In each filament feeder of a 3D printer a printed lever presses the filament onto its drive wheel, and this part is the lever's pivot. The lever swings through about 5 degrees, with 30 N acting sideways on the pivot. It is 21 mm wide along the axis and 9 mm deep across it, and will be bored to suit. On the same axis an M3 screw draws the motor's face towards the plastic floor of the housing, 24 mm away, and must not pinch the lever. The motor's centring boss stands 2 mm out from that face; it clears the pivot, but lies in front of the lever's nose. Ten are needed a year; the feeder runs warm and without lubrication.

A sleeve round the screw keeps the clamping force away from the lever. It is 24 mm long and fills the space between motor and floor, while the 21 mm lever keeps 24 - 2 - 21 = 1 mm of side play between the motor's boss and the floor.

The 3.2 mm bore passes the M3 screw. An outside diameter of 5 mm leaves a 0.9 mm wall. With a 5.3 mm bore in the lever, 1.85 mm of plastic remains on each side. The pressure is only 30 / (5 x 21) = 0.3 MPa.

Brass turns cleanly from bar and runs dry against plastic. The ends are small, 11.6 mm² each, so the screw must be tightened lightly to spare the plastic floor.

The part in build123d (millimetres):

```python
"""Pivot sleeve."""

from build123d import *

HEAD_FRONT = -13
SLEEVE_D = 5
SLEEVE_BORE = 3.2
ROOM_FLOOR = 11


def outline(points, plane=Plane.XY, radius=0):
    with BuildSketch(plane) as sketch:
        with BuildLine():
            Polyline(points, close=True)
        make_face()
        if radius:
            fillet(sketch.vertices(), radius)
    return sketch.sketch


def box_points(x0, x1, y0, y1):
    return [(x0, y0), (x1, y0), (x1, y1), (x0, y1)]


def turned(points):
    with BuildPart() as part:
        revolve(outline(points, Plane.XZ), Axis.Z)
    return part.part


d = SLEEVE_D
hole = SLEEVE_BORE
length = ROOM_FLOOR - HEAD_FRONT

result = turned(box_points(hole / 2, d / 2, 0, length))
```
